A survey drone's body is closed by a top shell and a belly shell, both 0.9 mm formed ASA. They meet edge to edge along the rounded leading edge where body becomes wing. This part backs that joint on the right side, keeps the two edges in line and gives adhesive a surface on both.

Datum: x right of centre, stations aft of the nose, z up from the seam plane.

- The outer seam line passes (x, station) 111, 190; 123, 243; 133, 283; 144, 312; 160, 333; 188, 352; 228, 374.
- The sections behind it rise 62.5 mm and drop 158 mm at x 111, shrinking to 37.5 and 21.5 mm at x 228.
- It runs from a bulkhead's rear face at station 215.5 to a rib's inner face at x 238.
- Bond line 0.1 mm.
- Loads: air pressure and handling; outdoors, −20 to +50 °C.
- 120 a year.

The two shell edges are too thin to bond to each other, so the strip must lie against both inner faces while the seam curves and the section changes from a deep body to a slim wing. No bent or cut stock follows that, and 120 a year does not justify a mould. It is printed in PA12 powder.

The strip laps about 9 mm onto each shell. Between the laps it is solid and fills the rounded edge, so it also holds the two skins in their correct positions. Its back is flat from top to bottom and lies at least 1 mm behind the ends of the laps, which keeps those edges from running out to nothing.

The outer faces stand 0.1 mm off the shells for adhesive. Each end stops 0.1 mm short of its neighbour, so the strip drops in after the bulkhead is bonded.

CAD program (CadQuery, mm):

```python
"""Shoulder strip right."""

import math
import cadquery as cq

BOND = 0.1  # bond line
SEAM = 0.08  # each skin ends this far from the chord plane
PLY, RIB_PLY = 3, 4
CHORD_AT = (0, 0.002, 0.008, 0.02, 0.04, 0.07, 0.11, 0.16, 0.22, 0.29, 0.36, 0.44, 0.52, 0.6, 0.68, 0.75, 0.82, 0.88, 0.93, 0.965, 0.99, 1)
CHORD_TURN = [math.acos(1 - 2 * f) for f in CHORD_AT]
EDGE = 1.6  # added to each half of an aerofoil, so that both skins fit into the trailing edge
RUN_OUT = (40, 83)  # least and greatest slope at which a skin meets the chord plane
BODY_WALL = 0.9
POD_END = 993
POD_CUTS = [(0, 0, 1030), (24, 5.5, 1018), (43, 19, 997), (65, 48, 966), (83, 87, 939), (98, 134, 912)]  # x, nose station, tail station
POD_WAIST = [(194, 112), (262, 127), (380, 141), (560, 146), (720, 141), (831, 127), (880, 112)]  # station, half width
POD_ROWS = [(0, 0, 0, 2), (21, 30, 50, 2), (87, 57, 102, 2.1), (194, 79, 155, 2.3), (330, 92, 190, 2.6), (480, 96, 202, 2.7), (640, 93, 200, 2.7),
            (780, 84, 182, 2.6), (880, 72, 134, 2.3), (940, 61, 86, 2.1), (993, 46, 46, 2), (1030, 0, 0, 2)]  # station, height, depth, fullness of the belly
BLEND = [(111, 190, 882, 62.5, 158, 0.96), (123, 243, 846, 55.5, 137, 0.88), (133, 283, 818, 51, 111, 0.76), (144, 312, 803, 47.5, 76, 0.58), (160, 333, 794, 44, 44, 0.38),
         (188, 352, 784, 40.5, 27.5, 0.18), (228, 374, 778, 37.5, 21.5, 0.06), (278, 393, 776, 35.5, 19.5, 0.01)]  # x, nose, tail, height, depth, share of the pod's profile
BLEND_END, BODY_ROWS = 332, 60
BELLY_SEAM, STRIP_T = 240, 1  # x where the belly shell meets the lower root skins, and the least wall of the strips behind the seam
FAIRING_OUT = 650
BOOM_X = 600
WING_NOSE, WING_TAIL = (452, 10), (781, 1)  # station at BOOM_X, sweep
WING_FOIL = (0.135, 0.022)  # thickness, camber
LAP = 9
BULKHEADS = (214, 462, 770)
FAR = 2100  # beyond everything


def tan(angle):
    return math.tan(math.radians(angle))


def wing_edges(x):
    """Stations of the leading and the trailing edge."""
    return tuple(at + (x - BOOM_X) * tan(sweep) for at, sweep in (WING_NOSE, WING_TAIL))


def at(x, station, z):
    return cq.Vector(x, -station, z)


def faired(rows, where):
    """The values of a table of rows between two of them, on a smooth curve through all."""
    k = min(max(sum(r[0] <= where for r in rows) - 1, 0), len(rows) - 2)

    def slope(i, c):
        before, after = rows[max(i - 1, 0)], rows[min(i + 1, len(rows) - 1)]
        a, b = rows[i][0] - before[0], after[0] - rows[i][0]
        return ((rows[i][c] - before[c]) * b / a + (after[c] - rows[i][c]) * a / b) / (a + b) if a and b else (after[c] - before[c]) / (a + b)

    h = rows[k + 1][0] - rows[k][0]
    t = (where - rows[k][0]) / h
    return [(1 + 2 * t) * (1 - t) ** 2 * rows[k][c] + t * (1 - t) ** 2 * h * slope(k, c) + t * t * (3 - 2 * t) * rows[k + 1][c] + t * t * (t - 1) * h * slope(k + 1, c) for c in range(1, len(rows[0]))]


def ordinate(f, chord, foil, side):
    """How far the upper (1) or lower (-1) surface stands off the chord: NACA four-digit thickness on a camber line that peaks early."""
    thickness, camber = foil
    half = 5 * thickness * (0.2969 * f**0.5 - 0.126 * f - 0.3516 * f**2 + 0.2843 * f**3 - 0.1036 * f**4)
    arch = 4 * f * (1 - f)
    return chord * (half + side * camber * arch * (1.4 - 0.8 * f)) + EDGE * arch**0.15


def profile(x, nose, tail, heights, side):
    return [at(x, nose + f * (tail - nose), side * max(z, SEAM)) for f, z in zip(CHORD_AT, heights)]


def aerofoil(x, nose, tail, foil, side):
    return profile(x, nose, tail, [0, *(ordinate(f, tail - nose, foil, side) for f in CHORD_AT[1:-1]), 0], side)


def pod_height(x, station, side):
    """The pod's cross sections are half an ellipse above the chord plane and a fuller one below."""
    plan = sorted([(s, w * w) for w, *ends in POD_CUTS for s in ends] + [(s, w * w) for s, w in POD_WAIST])
    up, down, fullness = faired([(s, a * a, b * b, n) for s, a, b, n in POD_ROWS], station)
    high, n = (up, 2) if side > 0 else (down, fullness)
    return math.sqrt(high) * (1 - (x * x / faired(plan, station)[0]) ** (n / 2)) ** (1 / n)


def run_out(end, near, step=1.0):
    """The tangent with which a profile arrives at the chord plane."""
    way = (end - near) / step
    slope = min(max(1.8 * math.atan2(abs(way.z), abs(way.y)), math.radians(RUN_OUT[0])), math.radians(RUN_OUT[1]))
    return cq.Vector(0, math.copysign(math.cos(slope), way.y), math.copysign(math.sin(slope), way.z)) * (way.Length * (0.6 + 0.4 * math.sin(slope)))


def curve(points):
    ways = [-run_out(points[0], points[1], CHORD_TURN[1]), run_out(points[-1], points[-2], CHORD_TURN[-1] - CHORD_TURN[-2])]
    return cq.Edge.makeSpline(points, tangents=ways, parameters=CHORD_TURN, scale=False)


def body_rows(side):
    """Profiles of the pod and the centre wing at even steps across the span."""
    cuts = [[0, *(pod_height(x, nose + f * (tail - nose), side) for f in CHORD_AT[1:-1]), 0] for x, nose, tail in POD_CUTS]
    rows = [profile(*cut, heights, side) for cut, heights in zip(POD_CUTS, cuts)]
    for x, nose, tail, up, down, share in BLEND:
        wing = [ordinate(f, tail - nose, WING_FOIL, side) for f in CHORD_AT]
        mixed = [share * p / max(cuts[-1]) + (1 - share) * w / max(wing) for p, w in zip(cuts[-1], wing)]
        rows.append(profile(x, nose, tail, [z / max(mixed) * (up if side > 0 else down) for z in mixed], side))
    rows += [aerofoil(x, *wing_edges(x), WING_FOIL, side) for x in range(BLEND_END, FAIRING_OUT, 60)]
    rows = [[cq.Vector(-p.x, p.y, p.z) for p in row] for row in rows[:0:-1]] + rows
    run = [0]
    for a, b in zip(rows, rows[1:]):
        run.append(run[-1] + math.sqrt(sum((p - q).Length for p, q in zip(a, b))))
    table = [(s, *(c for p in row for c in p.toTuple())) for s, row in zip(run, rows)]
    even = [faired(table, run[-1] * k / BODY_ROWS) for k in range(BODY_ROWS + 1)]
    return [[cq.Vector(*row[k:k + 3]) for k in range(0, len(row), 3)] for row in even]


def inset_rows(side, inset):
    """Profiles of the surface that lies inset within the pod and the centre wing."""
    rows, inner = body_rows(side), []
    for before, row, after in zip([rows[0], *rows], rows, [*rows[1:], rows[-1]]):
        along = [-run_out(row[0], row[1]), *((p - a).normalized() + (b - p).normalized() for a, p, b in zip(row, row[1:], row[2:])), run_out(row[-1], row[-2])]
        normals = [way.cross(b - a).normalized() * side for way, a, b in zip(along, before, after)]
        for k in (0, -1):
            normals[k] = cq.Vector(normals[k].x, normals[k].y, 0) / (1 - normals[k].z ** 2)
        inner.append([p - (cq.Vector(0, n.y, n.z) if row is before or row is after else n) * inset for p, n in zip(row, normals)])
    return inner


def body_lining(side):
    """The inside of the body's skin, as a function that gives the point at u along the profiles and v across the span, both from 0 to 1."""
    wires = [cq.Wire.assembleEdges([curve(row)]) for row in inset_rows(side, BODY_WALL + BOND)]
    face = cq.Solid.makeLoft(wires).Faces()[0]
    u0, u1, v0, v1 = face._uvBounds()
    return lambda u, v: face.normalAt(u0 + u * (u1 - u0), v0 + v * (v1 - v0))[1]


def crossing(miss, low=0.0, high=1.0):
    """Where a function passes through zero between two values."""
    rising = miss(low) < miss(high)
    for _ in range(24):
        middle = (low + high) / 2
        low, high = (middle, high) if (miss(middle) < 0) == rising else (low, middle)
    return low


def seam_strip(end, xs, steps):
    """Laps the belly and the top shell behind their seam, and keeps their edges in line; end is 0 along the nose and 1 along the tail"""
    linings = [body_lining(side) for side in (1, -1)]
    seam = lambda v: linings[0](end, v)
    first, last = (crossing(lambda v: seam(v).x - x) for x in xs)
    sections = []
    for v in (first + (last - first) * k / steps for k in range(steps + 1)):
        x, heading, flanks = seam(v).x, (seam(v + 0.001) - seam(v - 0.001)).normalized(), []
        for point in linings:
            row = lambda u: crossing(lambda w: point(u, w).x - x)
            start = row(end)
            reach = crossing(lambda u: (point(u, start) - point(end, start)).Length - LAP, end, 0.5)
            flank = []
            for k in range(5):
                u = end + (reach - end) * k / 4
                p = point(u, row(u))
                flank.append(cq.Vector(x, p.y, p.z))
            flanks.append(flank)
        upper, lower = flanks
        inward = cq.Vector(0, (2 * end - 1) * STRIP_T / abs(heading.x), 0)
        corners = [upper[-1], upper[-1] + inward, lower[-1] + inward, lower[-1]]
        sections.append(cq.Wire.assembleEdges([
            cq.Edge.makeLine(lower[0], upper[0]),
            cq.Edge.makeSpline(upper, parameters=[0, 1, 2, 3, 4]),
            *(cq.Edge.makeLine(a, b) for a, b in zip(corners, corners[1:])),
            cq.Edge.makeSpline(lower[::-1], parameters=[0, 1, 2, 3, 4]),
        ]))
    return cq.Solid.makeLoft(sections)


end = 0
xs = (BLEND[0][0] - LAP, BELLY_SEAM - RIB_PLY / 2 - BOND)
stations = (BULKHEADS[0] + PLY / 2 + BOND, POD_END)
steps = 16

strip = seam_strip(end, xs, steps)
bay = cq.Workplane("XY").box(2 * FAR, stations[1] - stations[0], 2 * FAR).translate((0, -sum(stations) / 2, 0))

result = cq.Workplane(obj=strip).intersect(bay)
```
